Along the top edge of each side of a patrol robot's hull, something must stiffen the 3 mm wall, hold the lid's screws and give the lid's gasket a seat. It lies against the wall's inner face, flush with its top edge, between two corner bars 824.9 mm apart. From the middle of that gap, M5 wall screws arrive horizontally at 125 and 370 mm each way, 8 mm below the top edge, and reach 9 mm past the wall. The lid's M5 screws come down at -395.5, 28.5 and 395.5 mm, 8 mm in from the wall, and reach 8.1 mm below the top edge. Lid, tower and payload weigh about 21 kg together. Rain reaches the lid screws. The yearly need is 60.

The screws come from two directions, so a solid square bar suits better than a folded flange: both sets find full thread in it. I take 16 mm square 6061, which puts both screw lines on the bar's middle and adds 16 mm to the gasket's seat beside the wall's edge.

The bar is sawn to 824.3 mm, leaving 0.3 mm at each end so that it drops between the corner bars. A drill jig places the holes.

The four wall threads go right through. The three lid threads are blind, 9.5 mm deep, with the tap drill's full diameter ending at 11.5 mm. Water that creeps down a lid screw therefore stays in the hole and can't drip on the electronics. The screws use 8.1 mm of that thread, so they never bottom before the lid is tight. Wall and lid holes lie at least 25 mm apart along the bar and don't meet.

CAD program (build123d, mm):

```python
"""Top bar. It lies along z, which points to the robot's front, with its top on +x; the middle of the gap between the corner bars is at z = -2.5."""

import functools
from build123d import *

SHEET = 3.04
PITCH = {3: 0.5, 4: 0.7, 5: 0.8, 6: 1, 8: 1.25, 10: 1.5}
TAP_DRILL = {3: 2.5, 4: 3.3, 5: 4.2, 6: 5, 8: 6.8}
HULL_FRONT = 429
HULL_REAR = -434
IN_FRONT = HULL_FRONT - SHEET
IN_REAR = HULL_REAR + SHEET
BAR = 16  # square bars in the hull's corners
TOP_BAR_X = (IN_REAR + BAR, IN_FRONT - BAR)
TOP_MID = sum(TOP_BAR_X) / 2
TOP_SCREW_X = [TOP_MID + u for u in (-370, -125, 125, 370)]  # under the lid's skirt
LID_THREAD = 9.5
LID_SCREW_X = (-398, 26, 393)
UP, DOWN = (Align.CENTER, Align.CENTER, Align.MIN), (Align.CENTER, Align.CENTER, Align.MAX)


def drill_depth(d, depth):
    """How deep the tap drill's full diameter goes for a blind thread."""
    return depth + 2.5 * PITCH[d]


@functools.cache
def tapped(d, depth):
    """A blind tapped hole from z = 0 downward."""
    with BuildPart(mode=Mode.PRIVATE) as hole:
        Cylinder(d / 2, depth, align=DOWN)
        Cylinder(TAP_DRILL[d] / 2, drill_depth(d, depth), align=DOWN)
    return hole.part


def square_bar(low, high, along_x, along_y):
    """A bar along z with M5 holes right through it."""
    with BuildPart(mode=Mode.PRIVATE) as bar:
        with Locations((0, 0, low)):
            Box(BAR, BAR, high - low, align=UP)
        with Locations(*[Location((0, 0, z), (0, 90, 0)) for z in along_x], *[Location((0, 0, z), (90, 0, 0)) for z in along_y]):
            Cylinder(2.5, BAR, mode=Mode.SUBTRACT)
    return bar.part


TOP_BAR = (TOP_BAR_X[0] + 0.3, TOP_BAR_X[1] - 0.3, (), TOP_SCREW_X)

with BuildPart() as bar:
    add(square_bar(*TOP_BAR))
    with Locations(*[Location((BAR / 2, 0, z), (0, 90, 0)) for z in LID_SCREW_X]):
        add(tapped(5, LID_THREAD), mode=Mode.SUBTRACT)

result = bar.part
```
